Background: on a spraying drone, a pump and its flow meter hang beside a filter under the tank. Design what carries them on the left side; 1,000 a year.

Datum: the centre of the filter, with Y to the left along the pump's axis and Z toward the tank.

1. The tank offers two M5 threaded bosses, facing down at z = 50, at (x, y) = (28, 28) and (66, 28).
2. The filter's side branch ends at y = 45. The pump's 18 mm inlet plugs into it along the axis.
3. The pump seats at y = 49, is 74 mm across and takes four M4 screws on a 65 mm circle, at 0°, 90°, 180° and 270° from X.
4. The flow meter seats at the same y and takes M4 screws at (x, z) = (56, 8) and (56, 30).
5. Pump and meter weigh about 0.4 kg and see 6 g in a hard landing.
6. Spray liquid drips on it.

Two faces at right angles are needed, one against the tank's bosses and one for the pump. That is a single bend in sheet, so I laser-cut it from 5052-H32, which bends well and stands up to wet. At this thickness it wants an inside radius of about 1.5 × 4 = 6 mm, so the bend has that; with 4 mm, a single thickness, it may crack. Outside, the radius is 6 + 4 = 10 mm, so the upright face is flat up to z = 50 - 10 = 40, which clears the pump's edge at 37.

The room between filter branch and pump is exactly 4 mm, and a 4 mm sheet fills it. That thickness also gives each M4 screw a full diameter of thread, so no nuts are needed on the side where the filter is. The six threads are tapped after bending. Then the bracket is anodised, because some spray liquids, such as copper fungicides, pit bare aluminium.

The upright face is rounded at about 39 mm from the pump's axis, 2 mm more than the pump, with an 18.4 mm hole for the inlet. From it a tab between x = 18 and 76 rises to the bend and carries the meter's two screws. The flange turns inward under the bosses, with two 5.5 mm holes.

At 6 g the load is 0.4 × 9.81 × 6 = 24 N, so fit sets the thickness and strength doesn't.

CAD program (build123d, mm):

```python
"""Left pump bracket."""

import math
from collections import namedtuple
from build123d import *

ADD, CUT, KEEP = Mode.ADD, Mode.SUBTRACT, Mode.INTERSECT
UP = (0, 0, 1)
RIGHT = (0, -1, 0)
BOTH = (1, -1)
CLEAR = {3: 3.4, 4: 4.5, 5: 5.5, 6: 6.6, 12: 12.5}  # clearance holes by thread
Bore = namedtuple("Bore", "at along d depth kind", defaults=["drill"])  # kind: drill, tap or ream


def polar(radius, angle):
    return radius * math.cos(math.radians(angle)), radius * math.sin(math.radians(angle))


def ring_of(diameter, count, start=45):
    return [polar(diameter / 2, start + 360 * k / count) for k in range(count)]


def slope(angle):
    return math.tan(math.radians(angle))


def rounded_path(points, radii, closed=False):
    """Straights through the points, with a tangent arc at each corner that has a radius."""
    points, stops = [Vector(*p) for p in points], []
    for k, (p, r) in enumerate(zip(points, radii)):
        if not r or not closed and k in (0, len(points) - 1):
            stops.append([p])
            continue
        a, b = (points[k - 1] - p).normalized(), (points[(k + 1) % len(points)] - p).normalized()
        half = math.radians(a.get_angle(b)) / 2
        stops.append([p + a * (r / math.tan(half)), p + (a + b).normalized() * (r / math.sin(half) - r), p + b * (r / math.tan(half))])
    edges = []
    for here, there in zip(stops, stops[1:] + stops[:closed]):
        if len(here) == 3:
            edges.append(Edge.make_three_point_arc(*here))
        if (there[0] - here[-1]).length > 1e-6:
            edges.append(Edge.make_line(here[-1], there[0]))
    return Wire(edges)


def outline(corners, radius=0, on=Plane.XY):
    """A face from corners (x, y) or (x, y, radius of its own)."""
    if sum(p[0] * q[1] - q[0] * p[1] for p, q in zip(corners, [*corners[1:], corners[0]])) < 0:
        corners = corners[::-1]
    return on * Face(rounded_path([c[:2] for c in corners], [c[2] if len(c) > 2 else radius for c in corners], closed=True))


def inset(corners, by):
    """The corners of an outline whose sides are moved inward."""
    sense = math.copysign(1, sum(p[0] * q[1] - q[0] * p[1] for p, q in zip(corners, [*corners[1:], corners[0]])))
    points, moved = [Vector(*c[:2]) for c in corners], []
    for k, p in enumerate(points):
        a, b = (Vector(UP).cross(v.normalized()) * sense for v in (p - points[k - 1], points[(k + 1) % len(points)] - p))
        moved.append(tuple(p + (a + b) * (by / (1 + a.dot(b))))[:2])
    return moved


def pad(corners, z0, z1, radius=0, draft=0, mode=ADD, on=Plane.XY):
    """Extrudes an outline from z0 to z1; with draft it narrows toward z1."""
    if not draft:
        return extrude(outline(corners, radius, on.offset(z0)), z1 - z0, dir=on.z_dir, mode=mode)
    by = abs(z1 - z0) * slope(draft)
    far = inset(corners, by)
    turns = [(Vector(*far[k]) - Vector(*far[k - 1])).cross(Vector(*far[(k + 1) % len(far)]) - Vector(*far[k])).Z for k in range(len(far))]
    sense = sum(p[0] * q[1] - q[0] * p[1] for p, q in zip(far, [*far[1:], far[0]]))
    radii = [c[2] if len(c) > 2 else radius for c in corners]
    far = [(*p, r and max(r - by * math.copysign(1, t * sense), 0.3)) for p, r, t in zip(far, radii, turns)]
    return loft([outline(corners, radius, on.offset(z0)), outline(far, 0, on.offset(z1))], ruled=True, mode=mode)


def posts(spots, d, z0, z1, draft=0, mode=ADD, at=Location()):
    """Round bosses or cored holes, d across at z0; with draft they narrow toward z1."""
    one = Solid.revolve(outline([(0, z0), (d / 2, z0), (d / 2 - abs(z1 - z0) * slope(draft), z1), (0, z1)], on=Plane.XZ), 360, Axis.Z)
    return add([at * Pos(x, y) * one for x, y in spots], mode=mode)


def drilled(bores):
    for bore in bores:
        add(Solid.make_cylinder(bore.d / 2, bore.depth, Plane(bore.at, z_dir=bore.along)), mode=CUT)


def strip(line, thickness, radius):
    """The section of bent sheet about its middle line, radius being the inside one."""
    points = [Vector(*p) for p in line]
    normals = [Vector(UP).cross((q - p).normalized()) for p, q in zip(points, points[1:])]
    sides = []
    for side in BOTH:
        corners = []
        for p, a, b in zip(points, [normals[0], *normals], [*normals, normals[-1]]):
            turn, q = a.cross(b).Z * side, p + (a + b) * (side * thickness / 2 / (1 + a.dot(b)))
            corners.append((q.X, q.Y, 0 if abs(turn) < 1e-9 else radius if turn > 0 else radius + thickness))
        sides += corners[::side]
    return sides


PUMP_FACE = 53
INSERT_FLANGE = 3
BRACKET_T = 4
BRACKET_BEND = 1.5 * BRACKET_T  # inside radius; 5052-H32 may crack on a tighter one
PUMP_EAR, PUMP_BRACKET_X = 45, (18, 76)
PUMP_INSERTS = [(x, s * 28) for x in (28, 66) for s in BOTH]
INLET_D = 18
NOZZLE_OFFSET = 19
PUMP_D = 74
PUMP_SCREWS = ring_of(65, 4, 0)
METER_X = 56
METER_SCREW = 11
PUMP_SEAT = PUMP_FACE - INSERT_FLANGE - BRACKET_T
PUMP_EAR_R = PUMP_D / 2 + 2


def pump_bracket_line(side):
    return [(side * y, z) for y, z in ((14, PUMP_SEAT + BRACKET_T / 2), (PUMP_EAR + BRACKET_T / 2, PUMP_SEAT + BRACKET_T / 2), (PUMP_EAR + BRACKET_T / 2, -PUMP_EAR_R))]


def pump_bracket_threads(side):
    return [Bore((x, side * (PUMP_EAR + BRACKET_T), z), (0, -side, 0), 4, BRACKET_T, "tap") for x, z in [*PUMP_SCREWS, *[(METER_X, NOZZLE_OFFSET + t * METER_SCREW) for t in BOTH]]]


def pump_bracket_blank(side):
    (x0, x1), r = PUMP_BRACKET_X, PUMP_EAR_R
    with BuildPart() as bracket:
        pad(strip(pump_bracket_line(side), BRACKET_T, BRACKET_BEND), -r - 1, x1 + 1, on=Plane.YZ)
        pad([(x0, PUMP_FACE), (x1, PUMP_FACE), (x1, 0, 6), (14, -r, 36), (-r, -r, r - 1), (-r, r, r - 1), (x0, r, 2)], -60, 60, mode=KEEP, on=Plane.XZ)
        drilled([Bore((0, 60, 0), RIGHT, INLET_D + 0.4, 120)])
        posts(PUMP_INSERTS, CLEAR[5], PUMP_SEAT, PUMP_FACE, mode=CUT)
    return bracket.part


with BuildPart() as bracket:
    add(pump_bracket_blank(1))
    drilled(pump_bracket_threads(1))

result = bracket.part
```
